Inside a hoverbike's battery box, two 6 kg packs share the space with two power contactors. We need a wall between them, removable from above.

The box is 144 mm wide inside with a 2 mm floor. Heights are from the floor's underside, depths from the wall's pack side. The padded packs press against that side and reach 252 mm high; their leads cross over the top. Behind it stand the contactors, 58 mm in diameter, centred 35 mm back and 35 mm either side of the middle.

The box's side walls have 4.5 mm holes 17 mm back, at heights 50 and 195, reachable only from outside. Take the packs' weight, 118 N, pushing sideways against the wall. Four needed a year.

The fixing holes are in the side walls, so the sheet is bent into a shallow U with a flange along each of them. It is 2 mm 5052-H32, laser-cut and bent twice. The flanges also stiffen it: 118 N spread over the 143 mm span gives about 13 MPa.

It is 143.4 mm wide, 0.3 clear at each side, so that it drops in from above. The flanges reach 26 mm back, beside the contactors. Each has two 5.4 mm holes for clinch nuts, because a loose nut couldn't be held in there; the screws then go in from outside.

The sheet runs from 3 mm above the floor to a height of 249 mm. That is 3 mm below the packs' tops, so their leads pass over it.

CAD program (build123d, mm):

```python
"""Divider. Parts the packs from the contactors. Its face to the packs is y = 0."""

from build123d import *

SIDES = (-1, 1)
SHEET = 2
BEND_R = 2
CLINCH_HOLE = {3: 4.2, 4: 5.4}
BOX_L = 148
BOX_W = 240
PACK, PAD = (67, 158, 245), 5
DIVIDER_H, DIVIDER_FLANGE, DIVIDER_FIXING_Z, DIVIDER_PLAY = PACK[2] - 1, 26, (50, 195), 0.3
PACK_Y = -BOX_W / 2 + SHEET + PAD + PACK[1] / 2
DIVIDER_Y = PACK_Y + PACK[1] / 2 + PAD
UP = Vector(0, 0, 1)
BASE = (Align.CENTER, Align.CENTER, Align.MIN)


def facing(at, way, x_way=None):
    """The place at a point, with its z along way."""
    return Location(Plane(origin=at, x_dir=x_way, z_dir=way))


def drill(holes):
    """Cuts (point on the face, way in, diameter, depth) out of the part that is being built."""
    for d, depth in sorted({hole[2:] for hole in holes}):
        with Locations(*[facing(at, way) for at, way, *size in holes if size == [d, depth]]):
            Cylinder(d / 2, depth, align=BASE, mode=Mode.SUBTRACT)


def folded(*points, thick=SHEET, radius=BEND_R):
    """The section of a bent sheet whose middle runs through the points."""
    with BuildSketch() as section:
        with BuildLine():
            FilletPolyline(*points, radius=radius + thick / 2)
        trace(line_width=thick)
    return section.sketch


DIVIDER_FIXING_Y = DIVIDER_Y + DIVIDER_FLANGE - 9
DIVIDER_HALF = BOX_L / 2 - SHEET - DIVIDER_PLAY

x, foot = DIVIDER_HALF - SHEET / 2, SHEET + 3
with BuildPart() as divider:
    extrude(Plane.XY.offset(foot) * folded((-x, DIVIDER_FLANGE), (-x, SHEET / 2), (x, SHEET / 2), (x, DIVIDER_FLANGE)), amount=DIVIDER_H, dir=UP)
    drill([((k * DIVIDER_HALF, DIVIDER_FIXING_Y - DIVIDER_Y, z), (-k, 0, 0), CLINCH_HOLE[4], SHEET) for k in SIDES for z in DIVIDER_FIXING_Z])

result = divider.part
```
